This plate hangs under a toothed slewing ring and carries a wheel's press unit, which it turns by about 100° each way. The steering axis is the datum.

- **Ring, above:** eight M12 on a 450 mm circle; a centring spigot of 420 mm, 2.5 mm long; tooth roots at 487.5 mm.
- **Pinion:** its tips come within 245 mm of the axis at x = −300, its lower end level with the plate's rough top.
- **Air cylinder, on top:** 60 mm spigot, M12 at ±55 mm both ways.
- **Two guide bushes, from below:** 70 mm, at x = ±122; flanges of 116 mm with six M8 on a 94 mm circle.
- **Stop peg:** M16, 285 mm out, on the side away from the pinion.
- **Two 14 mm hoses and a 6 mm cable:** down through the plate at x = −116, y = −88.

Loads: 7.6 kN upward from the cylinder, 0.74 kN m at each bush, 400 N m of steering torque at the peg. 12 a year.

Everything here depends on how square and concentric a few seats are; the rest is only outline. I laser-cut the shape from 20 mm S355 and mill just the seats, 2 mm deep, and one groove. At least 15 mm of plate is left.

The disc is 484 mm across. Its radius of 242 mm stays 3 mm inside the pinion's tips, so the two never rub. Only a lug goes further out, to carry the stop peg. There 400 N m becomes 400 / 0.285 = 1.4 kN.

A groove 3 mm deep below the ring's seat takes the spigot, and its outer flank centres the ring. The cylinder's seat and bore are cut from above, the two bush seats from below.

The lines pass through a 50 mm hole, whose edge is 5 mm clear of the bush flange. Six plain holes bolt the plate down for milling, so no clamp stands on a seat. The milled seats stay unpainted.

The part in CadQuery (millimetres):

```python
"""Turntable. Hangs under the toothed ring; carries the press cylinder, the guide bushes and the stop peg"""

import math
import cadquery as cq

HEAVY = 20
CLEAR = {4: 4.5, 5: 5.5, 6: 6.6, 8: 9, 10: 11, 12: 13.5, 16: 17.5}  # ISO 273 medium
FACED = 2  # so deep is every seat milled into the rolled plate, and left unpainted
OUTER_BOLT_R = 225
RING_BOLTS = 8
TABLE_D, TABLE_GROOVE, TABLE_GROOVE_D = 484, (388, 420), 3
OUTER_RING_SEAT = (355, 515)
CYLINDER_SEAT = 190
BUSH_SEAT = 118
PEG_R = 285
CYLINDER_PILOT = 60
CYLINDER_BOLTS = 55
POST_X = 122
BUSH_D = 70
BUSH_BOLT_R = 47
LINE_HOLE = (-116, -88)
LINE_HOLE_D = 50
LEAD_IN = 1


def plane_at(z, way=1):
    """Workplane at height z, facing up, or down if way is -1."""
    return cq.Workplane(cq.Plane(origin=(0, 0, z), xDir=(1, 0, 0), normal=(0, 0, way)))


def polar(r, angle):
    return r * math.cos(math.radians(angle)), r * math.sin(math.radians(angle))


def circle_of(r, count, start=45, about=(0, 0)):
    return [(about[0] + x, about[1] + y) for x, y in (polar(r, start + 360 * k / count) for k in range(count))]


def mirrored(x, y):
    """Four places: far right, near right, near left, far left."""
    return [(x, y), (x, -y), (-x, -y), (-x, y)]


def opposed(x, y):
    return [(x, y), (-x, -y)]


OUTER_BOLTS = circle_of(OUTER_BOLT_R, RING_BOLTS, 22.5)
POSTS = opposed(POST_X, 0)
TABLE_CLAMPS = mirrored(60, 150) + opposed(0, 130)
BUSH_HOLES = circle_of(BUSH_BOLT_R, 6, 30)
BUSH_BOLTS = [(post[0] + x, y) for post in POSTS for x, y in BUSH_HOLES]

top = plane_at(HEAVY)

part = (
    cq.Workplane("XY")
    .circle(TABLE_D / 2)
    .extrude(HEAVY)
    .union(cq.Workplane("XY").center(PEG_R - 40, 0).slot2D(80 + 56, 56).extrude(HEAVY))
    .copyWorkplane(top)
    .pushPoints([LINE_HOLE])
    .hole(LINE_HOLE_D)
    .pushPoints(OUTER_BOLTS + mirrored(CYLINDER_BOLTS, CYLINDER_BOLTS))
    .hole(CLEAR[12])
    .pushPoints(TABLE_CLAMPS)  # for holding it while the seats are milled
    .hole(CLEAR[8])
    .pushPoints(BUSH_BOLTS)
    .hole(8)
    .pushPoints([(PEG_R, 0)])
    .hole(16)
)

for (inner, outer), depth in ((OUTER_RING_SEAT, FACED), (TABLE_GROOVE, FACED + TABLE_GROOVE_D)):  # the groove's outer flank centres the ring
    part = part.cut(top.circle(outer / 2).circle(inner / 2).extrude(-depth))

# Bored seats with a lead-in
part = (
    part.cut(top.circle(CYLINDER_SEAT / 2).extrude(-FACED))
    .copyWorkplane(plane_at(HEAVY - FACED))
    .pushPoints([(0, 0)])
    .cskHole(CYLINDER_PILOT, CYLINDER_PILOT + 2 * LEAD_IN, 90)
    .cut(cq.Workplane("XY").pushPoints(POSTS).circle(BUSH_SEAT / 2).extrude(FACED))
    .copyWorkplane(plane_at(FACED, -1))
    .pushPoints(POSTS)
    .cskHole(BUSH_D, BUSH_D + 2 * LEAD_IN, 90)
)

result = part
```
